Between the two suction gaps of an air ejector, this nozzle catches a supersonic jet of 1.9 Nl/s from a 2 mm opening, mixes it with air drawn from the chamber around, and blows it on. With its upstream end as zero, the jet nozzle enters with an 11.9 mm spigot, 6 mm long, which has a groove 10.6 mm across and 2 mm wide at its root; its 3.6 mm tip ends at 13 mm. The next nozzle's sleeve, 15.1 mm in bore, starts at 17.5 mm and needs an airtight joint with a 12.5 × 1.5 O-ring; its two spring tabs reach back to 4.5 mm, 15.3 mm apart inside, with windows 2.8 mm wide from 6.5 to 9.6 mm. Rubber flaps swing in the sleeve beyond 23.8 mm, so keep under 8 mm across there, and the next bell mouth begins at 38 mm. The joined nozzles slide lengthwise into a housing bore that narrows to 18.5 mm, so stay within 18 mm across. Both joints must come apart for cleaning.

Hooks, barbs and a smooth bore in one piece point to injection moulding, in PA6-GF30 for stiff latches.

The bell narrows from 6 mm to a 3.8 mm bore, 7.4 times the area of a 1.4 mm jet throat. The bore runs 18 mm to the tip and opens to 4.3 mm, so its core draws. The tip ends at 35 mm, 3 mm before the next bell.

Upstream, two looped arms, 5.4 mm wide and 13.8 mm long, catch 0.5 mm deep in the jet nozzle's groove. Their windows and the slits beside them also let the suction air in, so no separate openings are needed.

Downstream, a 14.75 mm spigot, 6 mm long, carries the O-ring and stops short of the flaps. Flats 15 mm apart on its shoulder line up the next nozzle's tabs, and two barbs catch in their windows. A ring-shaped pocket separates spigot and tip. Without it the plastic there would be a thick lump that shrinks unevenly.

The part in CadQuery (millimetres):

```python
"""Middle nozzle."""

from math import radians, tan
import cadquery as cq

WALL = 2.5
DRAFT = 0.5
POCKET_DRAFT = 1
CORNER_R = 0.6  # inside corners
LEAD_IN, HOLE_LEAD_IN = 0.4, 0.3
LONG_LEAD_IN = 1  # on edges that go into the housing blind
PLAY = 0.3  # how deep the barbs are rooted in the wall
GLAND_W = 2
GLAND_R = 0.3
GLAND_LAND = 2  # from a spigot's end to its groove
CARTRIDGE_D = 18
SLEEVE_LEAD_L = 1
SPIGOT_D, SPIGOT_L, SPIGOT_GLAND_D = 14.75, 6, 12.6
SHOULDER_T, SHOULDER_FLATS = 3, 15  # the flats clock the tabs
TAB_L = 13
TAB_BAR_L = 2
BARB_W, BARB_L, BARB_LAND, BARB_SPAN = 2, 2.5, 0.5, 16.7  # each catches 0.6 deep
LATCH_W, LATCH_PLAY = 2.8, 0.2  # the window in a tab
CATCH_W = 2
MIDDLE_L, MIDDLE_SLEEVE_D, MIDDLE_SLEEVE_L = 35, 12.1, 14.5
MIDDLE_SHOULDER_Z = MIDDLE_SLEEVE_L + SHOULDER_T
ARM_W, ARM_L, ARM_SLIT = 5.4, 13.8, 1.2  # two looped arms, whose windows and slits let the first stage's air in
HOOK_SPAN, HOOK_RAMP_L = 10.9, 1.2  # each catches 0.5 deep, and strains its arm 1.1%
MIDDLE_BELL_D, MIDDLE_BELL_L = 6, 2.5
MIDDLE_BORE_D, MIDDLE_EXIT_D = 3.8, 4.3
MIDDLE_ROOT_D, MIDDLE_TIP_D, MIDDLE_POCKET_D = 7, 6.3, 10


def lean(depth, angle=DRAFT):
    """How far a drafted wall leans over that depth."""
    return depth * tan(radians(angle))


def section(*corners):
    """The half section of a round feature, from (diameter, z) corners; a third number rounds that corner."""
    points = [(d / 2, z) for d, z, *_ in corners]
    half = cq.Sketch().polygon(points + points[:1])
    for d, z, *radius in corners:
        if radius:
            half = half.vertices(cq.selectors.NearestToPointSelector((d / 2, z, 0))).fillet(radius[0]).reset()
    return cq.Workplane("XZ").placeSketch(half)


def sleeve_bore(depth, d, lead=LEAD_IN, corner=CORNER_R):
    """The half section of the drafted bore that takes a spigot."""
    return section((0, 0), (d + 2 * lead, 0), (d - 2 * lean(SLEEVE_LEAD_L), SLEEVE_LEAD_L), (d - 2 * lean(depth), depth, corner), (0, depth))


def latched_spigot(shoulder):
    """A spigot with its O-ring groove, the shoulder that it stands on, and the two barbs that a sleeve's tabs click over."""
    back, end = shoulder - SHOULDER_T, shoulder + SPIGOT_L
    groove, catch, root = end - GLAND_LAND, shoulder - TAB_L + TAB_BAR_L + LATCH_PLAY, SPIGOT_D / 2 - PLAY
    spigot = section(
        (0, back), (CARTRIDGE_D - 2 * LONG_LEAD_IN, back), (CARTRIDGE_D, back + LONG_LEAD_IN), (CARTRIDGE_D, shoulder), (SPIGOT_D, shoulder),
        (SPIGOT_D, groove - GLAND_W), (SPIGOT_GLAND_D, groove - GLAND_W, GLAND_R), (SPIGOT_GLAND_D, groove, GLAND_R),
        (SPIGOT_D, groove), (SPIGOT_D, end - LEAD_IN), (SPIGOT_D - 2 * LEAD_IN, end), (0, end),
    ).revolve()
    flats = cq.Workplane("XY").box(SHOULDER_FLATS, 2 * CARTRIDGE_D, end, centered=(True, True, False))
    barb = (
        cq.Workplane("XZ")
        .polyline([(root, catch), (BARB_SPAN / 2, catch), (BARB_SPAN / 2, catch + BARB_LAND), (root, catch + BARB_L)])
        .close()
        .extrude(BARB_W / 2, both=True)
    )
    return spigot.intersect(flats).union(barb).union(barb.mirror("YZ"))


spigot_end, web, throat = MIDDLE_SHOULDER_Z + SPIGOT_L, MIDDLE_SLEEVE_L + WALL, MIDDLE_SLEEVE_L + MIDDLE_BELL_L
hook, hook_l, in_wall = HOOK_SPAN / 2, CATCH_W - LATCH_PLAY, (MIDDLE_SLEEVE_D + SPIGOT_D) / 4
nozzle = (
    cq.Workplane("XY")
    .circle(SPIGOT_D / 2)
    .extrude(MIDDLE_SLEEVE_L)
    .union(latched_spigot(MIDDLE_SHOULDER_Z))
    .cut(sleeve_bore(MIDDLE_SLEEVE_L, MIDDLE_SLEEVE_D, HOLE_LEAD_IN).revolve())
)

# Two looped arms hook into the first nozzle's groove
arm_hook = (
    cq.Workplane("YZ")
    .polyline([(MIDDLE_SLEEVE_D / 2 + HOLE_LEAD_IN, 0), (in_wall, 0), (in_wall, MIDDLE_SLEEVE_L), (hook, MIDDLE_SLEEVE_L), (hook, HOOK_RAMP_L)])
    .close()
    .extrude(LATCH_W / 2, both=True)
)
openings = (
    cq.Workplane("XZ", origin=(0, CARTRIDGE_D, 0))
    .center(0, (ARM_L + hook_l) / 2)
    .rect(LATCH_W, ARM_L - hook_l)
    .center(0, -hook_l / 2)
    .rarray(ARM_W + ARM_SLIT, 1, 2, 1)
    .rect(ARM_SLIT, ARM_L)
    .extrude(2 * CARTRIDGE_D)
    .edges("|Y and >Z")
    .fillet(LEAD_IN)
)
nozzle = nozzle.union(arm_hook).union(arm_hook.mirror("XZ")).cut(openings)

# The tip stands in a ring-shaped pocket of the spigot
pocket = section(
    (0, web), (MIDDLE_POCKET_D - 2 * lean(spigot_end - web, POCKET_DRAFT), web, CORNER_R), (MIDDLE_POCKET_D, spigot_end), (0, spigot_end)
).revolve()
tip = section(
    (0, MIDDLE_SLEEVE_L), (MIDDLE_POCKET_D, MIDDLE_SLEEVE_L), (MIDDLE_POCKET_D, web),
    (MIDDLE_ROOT_D, web, CORNER_R), (MIDDLE_TIP_D, MIDDLE_L), (0, MIDDLE_L),
).revolve()
nozzle = nozzle.cut(pocket).union(tip)

# Bell mouth and mixing bore
bore = section(
    (0, MIDDLE_SLEEVE_L), (MIDDLE_BELL_D, MIDDLE_SLEEVE_L), (MIDDLE_BORE_D, throat), (MIDDLE_EXIT_D, MIDDLE_L), (0, MIDDLE_L)
).revolve()
result = nozzle.cut(bore)
```
